- Function: lets a reflective optical sensor count a rotor's turns and find its upright position.
- The control expects 30 evenly spaced places a turn: 29 that break the reflection, and one left out that faces the sensor when the rotor is upright.
- Datum: the shaft's axis and its key. The sensor looks along the shaft at a point 28 mm from the axis. Seen from the sensor, the place left out is 90° clockwise from the key.
- Shaft: 12 mm, with a 4 mm key whose top is 7.5 mm from the axis. An 18 mm shoulder and a 23 mm hub clamp the part between them; they are set for a thickness of 0.91 mm.
- Room: a neighbouring spacer comes within 35 mm of the axis.
- Speed: up to 3,000 rpm, in dry room air.
- Quantity: 150 a year.

Bare polished steel gives the sensor its reflection and holes take it away, so the disc needs no printed marks that could wear or peel. It is laser-cut from 0.91 mm 304 sheet and polished.

The 29 holes are 3 mm across, on a 28 mm radius at 12° steps. The pitch there is 2π × 28 / 30 = 5.9 mm, so hole and steel are nearly equal and the signal is on and off for like times. At 3,000 rpm that makes 50 × 30 = 1,500 places a second.

The thirtieth hole is missing. The longer stretch of steel marks the upright position, so one track and one sensor give both speed and angle. A keyway keeps this gap in line with the rotor, but only with the right face toward the sensor: the disc also goes on turned over, and the gap is then half a turn off. Its shape alone doesn't stop this, so the word SENSOR is laser-etched after polishing on the face from which the gap is seen 90° clockwise from the keyway, between 13 and 25 mm from the axis, clear of the hub and of the sensor's track. The disc goes on with this word toward the sensor. With 0.1 mm of play beside the key and round the shaft, the holes can shift by less than 1 mm.

The 64 mm outside leaves 2.5 mm of steel beyond the holes and 3 mm to the spacer.

CAD program (FreeCAD, mm):

```python
"""Tach disc."""

import FreeCAD as App
import Part
from FreeCAD import Vector
from math import cos, radians, sin

GA20 = 0.91
TAIL_D = 12
TACH_R = 32
TACH_MARKS = 30
TACH_MARK_D = 3
TACH_BORE = 12.2
TACH_MARK_R = TACH_R - 4


def ring_of(radius, count, start=0):
    return [Vector(radius * cos(radians(start + k * 360 / count)), radius * sin(radians(start + k * 360 / count)), 0) for k in range(count)]


TAIL_KEY = (4, 16)
TAIL_KEYWAY = (TAIL_KEY[0], TAIL_D / 2 + 1.8)


def keyway(size, start, end):
    return Part.makeBox(size[0], size[1], end - start, Vector(-size[0] / 2, 0, start))


def make_tach_disc():
    """Polished; the holes break its reflection. It is keyed, and one hole is left out: that gap faces the sensor when the rotor is upright."""
    disc = Part.makeCylinder(TACH_R, GA20)
    bore = Part.makeCylinder(TACH_BORE / 2, GA20)
    key = keyway([size + TACH_BORE - TAIL_D for size in TAIL_KEYWAY], 0, GA20)
    marks = [Part.makeCylinder(TACH_MARK_D / 2, GA20, p) for p in ring_of(TACH_MARK_R, TACH_MARKS)[1:]]
    # After polishing, the word SENSOR is laser-etched on the face z = GA20, 13 to 25 mm from the axis; this face goes toward the sensor
    return disc.cut(bore).cut(key).cut(marks).removeSplitter()


result = make_tach_disc()
Part.show(result)
```
